- Bearing for a grill's hinged hood, one at each side.
- Datum: outer face of the fixed side wall; z outward along the hinge axis.
- A stainless shoulder screw stands on that face: shoulder 8 mm across and 10 mm long, then a head 13 mm across.
- The hood's side plate, 1.5 mm stainless, lies between z = 6.5 and 8 and has an 11.3 mm hole.
- The hood turns 99 degrees. It must not scrape along the wall, and may float about 1 mm sideways.
- Load: the hood weighs 73 N, and one side may take it all when lifted by a corner.
- Hot, rained on and never oiled.
- 4,000 a year.

Stainless plate turning on a stainless screw would gall without oil, so the bush is brass C360, which also machines quickly.

Its 11 mm spigot fills the plate's hole with 0.3 mm of play. Under 73 N the plate's edge presses on it with 73 / (11 x 1.5) = 4.4 MPa, and the 8.1 mm bore gives the screw a longer seat than the plate's thin edge would.

A flange 16 mm across and 5.5 mm thick stands between wall and plate. It is wider than the hole, so it stops the plate 5.5 mm from the wall and leaves the 1 mm of float.

The bush is 9.8 mm long, 0.2 mm less than the shoulder. The screw can then be tightened fully and the bush still turns. A 0.3 mm chamfer leads it into the plate.

Turning, reaming and parting in one chucking keep bore and spigot concentric.

CAD program (CadQuery, mm):

```python
"""Pivot bush."""

import cadquery as cq

BUSH_BORE, BUSH_D, BUSH_FLANGE, BUSH_GAP, BUSH_L = 8.1, 11, 16, 5.5, 9.8

result = (
    cq.Workplane("XY")
    .circle(BUSH_FLANGE / 2)
    .extrude(BUSH_GAP)
    .faces(">Z")
    .workplane()
    .circle(BUSH_D / 2)
    .extrude(BUSH_L - BUSH_GAP)
    .faces(">Z")
    .edges()
    .chamfer(0.3)
    .faces(">Z")
    .workplane()
    .hole(BUSH_BORE)
)
```
